- Spreads the light of a 24 W colour lamp under a show drone, downward and to the sides, and keeps dirt off it.
- Datum: lower edge of the round metal rim that holds it.
- Rim: bore 62.7 mm or more, 2.7 mm deep. Inside it a groove, 63.9 mm across, runs from 0.8 to 2.4 mm above the datum.
- The rim reaches about 72 °C.
- A loop of cable hangs 19 mm below the datum, near the axis.
- The ground is 38.7 mm below; keep 6 mm of that free for hard landings.
- Must come off and go on by hand, without tools.
- 3,000 a year.

To throw light sideways the body should be wider than its 62.4 mm neck, so it flares to 80 mm. A core could not leave such a shape, and blowing it in two mould halves solves that. Opal polycarbonate diffuses the light and stands the 72 °C rim. The wall is 1 mm on average.

It is 34.5 mm high in all and reaches about 32 mm below the rim, which leaves nearly 7 mm to the ground and room for the cable loop inside. An R8.5 edge rounds the bottom.

Four barbs on the neck hold it. They stand 0.75 mm proud and catch about 0.5 mm deep in the groove. Sloping fronts let them ride in, and their backs slope at 45°, so tilting the dome frees it; square backs would lock it. The neck is trimmed to height after blowing.

CAD program (build123d, mm):

```python
"""Dome."""

import math
from build123d import *

DIAGONALS = (225, 315, 45, 135)  # front left, front right, rear right, rear left
BUMP_H = 0.75
BUMP_LEAD = 1.1
BUMP_LEDGE = 1.3
BUMP_R = 20
DOME_D, DOME_NECK_D, DOME_NECK_H, DOME_TOP_D, DOME_H, DOME_R, DOME_WALL = 80, 62.4, 2.9, 64.4, 34.5, 8.5, 1


def polar(r, angle):
    return r * math.cos(math.radians(angle)), r * math.sin(math.radians(angle))


def rounded(corners):
    """A face through corners (x, y, radius)."""
    with BuildSketch(mode=Mode.PRIVATE) as face:
        Polygon(*[c[:2] for c in corners], align=None)
        for x, y, r in corners:
            if r:
                fillet(face.vertices().sort_by_distance((x, y, 0))[0], r)
    return face.sketch


def dome_body(inset):
    """Its origin is the neck's rim."""
    flare = math.atan2(DOME_D / 2 - DOME_TOP_D / 2, DOME_H - DOME_R - DOME_NECK_H - 3)
    corner = DOME_D / 2 - DOME_R + DOME_R / math.tan((math.pi / 2 - flare) / 2)
    shift = inset / math.cos(flare)
    with BuildPart(mode=Mode.PRIVATE) as body:
        with BuildSketch(Plane.XZ):
            add(rounded([(0, 0, 0), (0, inset - DOME_H, 0), (corner - shift - inset * math.tan(flare), inset - DOME_H, DOME_R - inset),
                         (DOME_NECK_D / 2 - inset, -DOME_NECK_H + 0.4 - inset * 0.2, 0), (DOME_NECK_D / 2 - inset, 0, 0)]))
        revolve(axis=Axis.Z)
    return body.part


def dome_bumps():
    """Four barbs on the neck ride in on 38 degree ramps and catch 0.5 deep in the heat sink's groove; their backs slope at 45 degrees, so the dome is tilted off by hand"""
    with BuildPart(mode=Mode.PRIVATE) as bump:
        with BuildSketch(Plane.XZ):
            Polygon((0, 0), (BUMP_R - 0.1, 0), (BUMP_R + BUMP_H, -BUMP_LEAD), (BUMP_R + BUMP_H, -BUMP_LEDGE), (BUMP_R - 0.1, -BUMP_LEDGE - BUMP_H - 0.1), (0, -BUMP_LEDGE - BUMP_H - 0.1), align=None)
        revolve(axis=Axis.Z)
    return [Pos(polar(DOME_NECK_D / 2 - BUMP_R, a)) * Rot(0, 0, a + 180) * bump.part for a in DIAGONALS]


with BuildPart() as dome:
    add(dome_body(0))
    add(dome_bumps())
    add(dome_body(DOME_WALL), mode=Mode.SUBTRACT)

result = dome.part
```
